The pan drive of a drone's camera turret hangs under a fixed plate. One part should hold the drive's upper bearing in place, carry the drive from its posts, and support a circuit board. We build 60 turrets a year.

Everything is measured from the pan axis, on the bearing's upper face. The bearing's outer ring is 32 mm across and stands 0.4 mm proud of its housing; press on that ring only. Inside it a 27 mm nut turns and rises 5 mm. The housing has four M3 threads on a 39 mm circle, at 45 degrees.

Four M3 posts stand above at 39 mm radius, at 22.5 degrees and every 90 from there. Three M3 standoffs for the board stand at 28 mm radius, at 60, 180 and 300 degrees. A motor lead comes up past the part at 0 degrees, 42 mm out. In a hard landing the turret pulls down with 300 N.

All the interfaces lie in one plane, so this can be a flat plate: 3 mm 6061-T6, laser cut, with its threads tapped in a jig.

The 29 mm bore laps the bearing's outer ring by 1.5 mm all round and clears the turning nut by 1 mm. Four 3.4 mm holes take the housing's screws. Because the ring stands proud, tightening them clamps the bearing.

The body is a 64 mm disc, just large enough for the board's three threaded holes. The posts stand further out, so four ears, 10 mm wide, reach to them. A full disc of that size would block the motor lead, which now passes between two ears.

In the landing case each ear carries 75 N at 7 mm from the disc's edge. That is 525 N mm on a section modulus of 15 mm³, or 35 MPa, so 3 mm is ample. It also gives the M3 posts and standoffs six turns of thread.

The part in build123d (millimetres):

```python
"""Pan deck."""

import math
from build123d import *

DECK_POST_R = 39
RETAINER_T = 3
RETAINER_D = 64
RETAINER_BORE = 29
RETAINER_PCD = 39
DRIVER_POST_R = 28
CLEAR = {2: 2.4, 3: 3.4, 4: 4.5}
DOWN = (Align.CENTER, Align.CENTER, Align.MAX)
CUT = Mode.SUBTRACT
Z = Vector(0, 0, 1)


def polar(r, angle):
    return r * math.cos(math.radians(angle)), r * math.sin(math.radians(angle))


def ring(r, count, start=0):
    return [polar(r, start + k * 360 / count) for k in range(count)]


def at(x, y, z, out=Z):
    """The place of a hole or screw; its z points out of the work."""
    return Plane((x, y, z), z_dir=out).location


def on(points, z, out=Z):
    return [at(x, y, z, out) for x, y in points]


def holes(places, d, depth):
    with Locations(*places):
        Cylinder(d / 2, depth, align=DOWN, mode=CUT)


RETAINER_SCREWS = ring(RETAINER_PCD / 2, 4, 45)
DRIVER_POSTS = ring(DRIVER_POST_R, 3, 60)
DECK_POSTS = ring(DECK_POST_R, 4, 22.5)      # clear of the driver board's plugs


def retainer(ears=()):
    with BuildPart() as plate:
        with BuildSketch():
            Circle(RETAINER_D / 2)
            for x, y in ears:
                SlotCenterToCenter(2 * math.hypot(x, y), 10, rotation=math.degrees(math.atan2(y, x)))
            Circle(RETAINER_BORE / 2, mode=CUT)
            with Locations(*RETAINER_SCREWS):
                Circle(CLEAR[3] / 2, mode=CUT)
            with Locations(*DRIVER_POSTS):
                Circle(1.5, mode=CUT)
        extrude(amount=RETAINER_T)
    return plate.part


with BuildPart() as deck:
    add(retainer(DECK_POSTS[:2]))
    holes(on(DECK_POSTS, RETAINER_T), 3, RETAINER_T)

result = deck.part
```
